Design the last link of a robot arm: the turning end piece to which customers bolt their tools. It also houses a small circuit board.

Datum: the tool face and its axis. Angles count from the pin hole, anticlockwise seen from the arm.
- Tool side: ISO 9409-1-50-4-M6, so Ø63 h8 pilot, Ø31.5 H7 recess and Ø6 H7 pin hole 6.2 mm deep, four M6 threads 8 mm deep on Ø50, 45° from the pin.
- Arm side: a Ø94 spigot, 14 mm long, enters from 42 mm behind the face. Eight radial M4 countersunk screws hold it 33 mm behind the face, every 45° from 22.5°, the first moved to 27.5°.
- A rubber band covers those screws on a Ø103 seat 15 mm long, its end 3 mm at Ø101.4 for a sealing strip.
- Board: radius 38 mm, cut straight 18 mm from the axis on the sockets' side, on three M3 posts at radius 25, at 90°, 150° and 270°. The last post also joins the earth wire to the flange.
- Two sideways sockets, M10 × 0.75, 19 mm behind the face at ±18°.
- Load: 20 kg, moments to 90 N m. IP54.
- 400 a year.

Nearly every surface here is round about one axis, and the pilot, recess and spigot bore must run true to each other. That makes it a turned part, from 6061-T6 bar, with holes and socket seats milled afterwards and the whole anodised, except the M3 thread at 270°: it is plugged for the bath, because the earth wire's post needs bare metal.

The floor between tool and board is 13.5 mm thick round the recess. The M6 holes, with drill point, go 12 mm deep, so they stay closed and the room behind stays sealed. When 90 N m tilts the tool across a diagonal of the four M6 screws, the outermost pulls about 90/(2 × 0.025) = 1800 N, which eight millimetres of thread hold easily.

Behind the floor is a room of Ø88 for the board. It leaves 8 mm of wall at the flats for the two sockets, enough for their fine thread. The body is Ø106, and the band's seat is sunk 1.5 mm into it. Between that seat and the Ø94 bore 4.5 mm remain for the countersunk heads. A 3 mm chamfer breaks the front edge, where hands come near.

CAD program (CadQuery, mm):

```python
"""Tool flange. z = 0 is the arm-side end, and the tool face lies at z = -42; the pin hole is on +x."""

import math
import cadquery as cq

WRIST_L = 121
PORT_Z = 78
PITCH = {3: 0.5, 6: 1}
SOCKET_M = 10
CLEARANCE = {4: 4.5}
SINK = 2.24  # ISO 10642 head, in diameters
LEAD_IN = 0.5
SEAM = 1
BAND_RECESS = 1.5
STRIP_T = 0.8
STRIP_LAP = 3
CLOCKING = 5  # one screw stands this many degrees off its place, so that the links fit one way only

# the tool joint
OD, BORE, M, N = 106, 94, 4, 8
DEPTH, AT = 14, 9
BAND = DEPTH + 1
SEAT = OD - 2 * BAND_RECESS
LAND = SEAT - 2 * STRIP_T

STUD = 5
FLANGE_L = WRIST_L - PORT_Z - SEAM
ISO_PILOT, ISO_PILOT_H, ISO_RECESS, ISO_DEPTH, ISO_PCD, ISO_PIN = 63, 6.5, 31.5, 6.2, 50, 6
FLANGE_ROOM_D, FLANGE_FLOOR = 88, 28.5
SOCKET_Z, SOCKET_SEAT, SOCKET_SEAT_D, SOCKET_ANGLES = -23, 52, 14, (-18, 18)
TOOL_POST_R = 25
TOOL_POST_ANGLES = (90, 150, 270)


def polar(r, angle, z=0):
    return r * math.cos(math.radians(angle)), r * math.sin(math.radians(angle)), z


def evenly(n, start=0):
    return [start + k * 360 / n for k in range(n)]


def on_circle(pcd, angles, z, under=False):
    """Places on a bolt circle, each with its z out of the face."""
    return [cq.Plane(polar(pcd / 2, a, z), (1, 0, 0), (0, 0, -1 if under else 1)) for a in angles]


def radial(r, angles, z):
    return [cq.Plane(polar(r, a, z), (0, 0, 1), polar(1, a)) for a in angles]


def turned(outline):
    """A solid turned about z from an outline of (diameter, z)."""
    points = [(d / 2, z) for d, z in outline]
    return cq.Workplane("XZ").polyline(points).close().revolve(360, (0, 0, 0), (0, 1, 0))


def tapped(m, thread):
    """A blind tapped hole, from its mouth at z = 0 downward: thread, drilled part and drill point."""
    core, floor = m - PITCH[m], thread + 2.5 * PITCH[m]
    return turned([(0, 0), (m, 0), (m, -thread), (core, -thread), (core, -floor), (0, -floor - 0.3 * core)])


def reamed(d, depth):
    core, floor = d - 0.2, depth + 0.6
    return turned([(0, 0), (d, 0), (d, -depth), (core, -depth), (core, -floor), (0, -floor - 0.3 * core)])


def countersunk(d, depth, sink):
    return turned([(0, 0.4), (sink + 0.8, 0.4), (d, (d - sink) / 2), (d, -depth), (0, -depth)])


def cut_holes(body, hole, places):
    for place in places:
        body = body.cut(cq.Workplane(obj=hole.val().moved(cq.Location(place))))
    return body


face = -FLANGE_L
shoulder = face + ISO_PILOT_H
flange = turned([
    (0, face + ISO_DEPTH),
    (ISO_RECESS, face + ISO_DEPTH),
    (ISO_RECESS, face + 1),
    (ISO_RECESS + 2, face),
    (ISO_PILOT - 2, face),
    (ISO_PILOT, face + 1),
    (ISO_PILOT, shoulder),
    (OD - 6, shoulder),
    (OD, shoulder + 3),
    (OD, -BAND),
    # the band's seat, the land of the turning seam's strip, and the bore
    (SEAT, -BAND),
    (SEAT, -STRIP_LAP),
    (LAND, -STRIP_LAP),
    (LAND, 0),
    (BORE + 2 * LEAD_IN, 0),
    (BORE, -LEAD_IN),
    (BORE, -DEPTH),
    (FLANGE_ROOM_D, -DEPTH),
    (FLANGE_ROOM_D, -FLANGE_FLOOR),
    (0, -FLANGE_FLOOR),
])

# tool sockets
for place in radial(SOCKET_SEAT, SOCKET_ANGLES, SOCKET_Z):
    flange = flange.cut(cq.Workplane(place).circle(SOCKET_SEAT_D / 2).extrude(3))
    flange = flange.cut(cq.Workplane(place).circle(SOCKET_M / 2).extrude(-(SOCKET_SEAT - FLANGE_ROOM_D / 2 + 1)))

# tool face and tool posts
flange = cut_holes(flange, tapped(6, 8), on_circle(ISO_PCD, evenly(4, 45), face, True))
flange = cut_holes(flange, reamed(ISO_PIN, ISO_DEPTH), on_circle(ISO_PCD, [0], face, True))
flange = cut_holes(flange, tapped(3, STUD + 1), on_circle(2 * TOOL_POST_R, TOOL_POST_ANGLES, -FLANGE_FLOOR))

# radial screws of the joint
first, *others = evenly(N, 180 / N)
radial_screws = radial(SEAT / 2 - 0.3, [first + CLOCKING, *others], -AT)
flange = cut_holes(flange, countersunk(CLEARANCE[M], (OD - BORE) / 2, SINK * M), radial_screws)

result = flange
```
